Two stepper motors and an air manifold stand in our dispenser's lifting tower, and we need the cover that closes its sides and back, lets the motors' heat out and comes off the finished machine towards the rear, 300 a year. Taking the tower's front face, its middle and the underside of its lid as datum, the tower is 68 mm wide and 76 deep; M2.5 threads lie in both sides, 9 mm back and 36.5 down, and in the rear, 10.5 mm right of the middle, 13 and 42 down. When raised, the tower stands over a rim 50 mm below the lid, and it sinks through an opening in that rim, 75 mm wide and reaching 80 mm back; hands touch the cover and wipe it with ethanol.

A sheet bent to a U closes three sides with two bends and no seam, and it slides on from the rear. It is 49.3 mm high: 0.2 mm below the lid and 0.5 mm above the rim, so it comes off without taking anything else apart.

With 1 mm sheet it is 70 mm wide, which leaves 2.5 mm a side in the opening. The screws' button heads, 1.4 mm high, still pass. The cover weighs only about 30 g, which the lift hardly notices.

Each side has 35 vents of 2.5 mm, level with the motors. They are too small for a finger, and a pitch of 8 mm leaves 5.5 mm of sheet between them.

5052-H32 bends at a 1.5 mm inside radius without cracking. Outline, vents and screw holes are laser-cut in the flat. The cut edges lie open to the hand, so the part is tumbled before the green powder coat, which stands up to the wiping.

The model, in CadQuery:

```python
"""Tower cover, upright as fitted.

The origin lies in the tower's middle, on its rear face (76 mm behind the front face) and at the cover's lower edge
(49.5 mm below the underside of the lid); x runs to the right seen from the front, y to the rear and z up.
Constants that end in _Y or _Z are places in the whole machine.
"""

import cadquery as cq

TOWER_W, TOWER_Y, TOWER_Z, TOWER_T, TOWER_H = 68, (22, 98), 118, 5, 70
LID_Z = TOWER_Z + TOWER_T + TOWER_H
COVER_T, COVER_R, COVER_H, VENT_D, VENT_PITCH, VENT_Z = 1, 1.5, 49.3, 2.5, 8, 168
COVER_Z = LID_Z - 0.2 - COVER_H  # above the rim, so that it comes off the built machine
BLOCK_L = 8
SIDE_SCREW_Z = 156.5
REAR_SCREW_Z = (151, 180)
BLOCK_Y = TOWER_Y[0] + TOWER_T + BLOCK_L / 2
MANIFOLD_Y = 87
MANIFOLD_SCREWS = [(10.5, MANIFOLD_Y + y) for y in (-7, 7)]
CLEAR = {2: 2.4, 2.5: 2.9, 3: 3.4, 4: 4.5}


def block(width, length, radius):
    """A block from the open front of the cover, with its two rear corners rounded."""
    return (
        cq.Workplane("XY", origin=(0, -deep, 0))
        .box(width, length, COVER_H, centered=(True, False, False))
        .edges("|Z")
        .edges(">Y")
        .fillet(radius)
    )


deep = TOWER_Y[1] - TOWER_Y[0]
cover = block(TOWER_W + 2 * COVER_T, deep + COVER_T, COVER_R + COVER_T).cut(block(TOWER_W, deep, COVER_R))

vents = (
    cq.Workplane("YZ")
    .center(-deep / 2, VENT_Z - COVER_Z)
    .rarray(VENT_PITCH, VENT_PITCH, 7, 5)
    .circle(VENT_D / 2)
    .extrude(TOWER_W, both=True)
)
side_screws = (
    cq.Workplane("YZ")
    .center(BLOCK_Y - TOWER_Y[1], SIDE_SCREW_Z - COVER_Z)
    .circle(CLEAR[2.5] / 2)
    .extrude(TOWER_W, both=True)
)
rear_screws = (
    cq.Workplane("XZ")
    .pushPoints([(MANIFOLD_SCREWS[0][0], z - COVER_Z) for z in REAR_SCREW_Z])
    .circle(CLEAR[2.5] / 2)
    .extrude(2 * COVER_T, both=True)
)

result = cover.cut(vents).cut(side_screws).cut(rear_screws)
```
